Background: a coil box has steel front and side walls. Its rear is closed from above, once the coil and its connections are in place.

Sizes in mm from the box's centreline and floor:

- Opening: x ±165, height 135 up to a top plate fitted later.
- Two M8 threads ahead of the panel at (±150, 56).
- Two insulated copper strips, 7.6 wide and 7 high, already run out through the opening, centred at x = ±38, height 18.5.
- Two water hoses of 10 at (±110, 46), held and sealed where they pass.
- Two thin interlock wires at (76, 36), coming out beneath a terminal cover that spans x ±85.5 inside and is 48.5 high there.
- The walls must not become a closed conducting ring around the coil.
- Loads are the tug of hoses and wires.
- 60 a year.

The panel completes the ring of walls around a pulsed coil, so it has to insulate. I use 8 mm phenolic laminate, routed in one go with all its openings.

It measures 329 × 134.5 mm: 0.5 mm of play at each side to slide down between the walls, and 0.5 mm under the top plate so that the plate rests on steel.

The strips are already there, so their openings are notches from the lower edge, 13 mm wide and 25 mm high with 4 mm corners. That leaves 2.7 mm beside each strip and 3 mm above it as the panel drops over.

The hose holes are 10.5 mm, which leaves a thin gap for a bead of silicone. The screw holes are 9 mm for M8. The interlock hole is also 9 mm and lies wholly within the terminal cover.

The part in build123d (millimetres):

```python
"""Rear panel, drawn lying on its outer face: x from the box's centreline, y up from its floor."""

from build123d import *

BOX_W = 340
BOX_H = 135
WALL_T = 5
BOARD_T = 8
INNER_W = BOX_W - 2 * WALL_T
LUG_L = 30
SCREW_X, PANEL_SCREW_Z = (INNER_W - LUG_L) / 2, 56
PANEL_SCREWS = [(x, PANEL_SCREW_Z) for x in (-SCREW_X, SCREW_X)]
PANEL_W = INNER_W - 1
PANEL_H = BOX_H - 0.5
HOSE_HOLE = 10.5
HOSE_X = 110
HOSE_Z = 46
CLEAR = {4: 4.5, 6: 6.6, 8: 9, 10: 11}  # ISO 273 medium
ROOM = 1
LEAD_X = 38
NOTCH_R = 4
BLOCK_T = 25
SLOT_W = 11
INTERLOCK, INTERLOCK_HOLE_Z = (76, 48), 36  # the interlock's terminals in plan, of which only x counts here; height of the hole for its wires
FOOT = (Align.CENTER, Align.MIN)

with BuildPart() as panel:
    with BuildSketch():
        Rectangle(PANEL_W, PANEL_H, align=FOOT)
        with GridLocations(2 * LEAD_X, 0, 2, 1):  # drops over the strip's wrapped ends
            RectangleRounded(SLOT_W + 2 * ROOM, 2 * BLOCK_T, NOTCH_R, mode=Mode.SUBTRACT)
    extrude(amount=BOARD_T)
    with Locations(*PANEL_SCREWS, (INTERLOCK[0], INTERLOCK_HOLE_Z)):
        Hole(CLEAR[8] / 2)
    with Locations((-HOSE_X, HOSE_Z), (HOSE_X, HOSE_Z)):
        Hole(HOSE_HOLE / 2)

result = panel.part
```
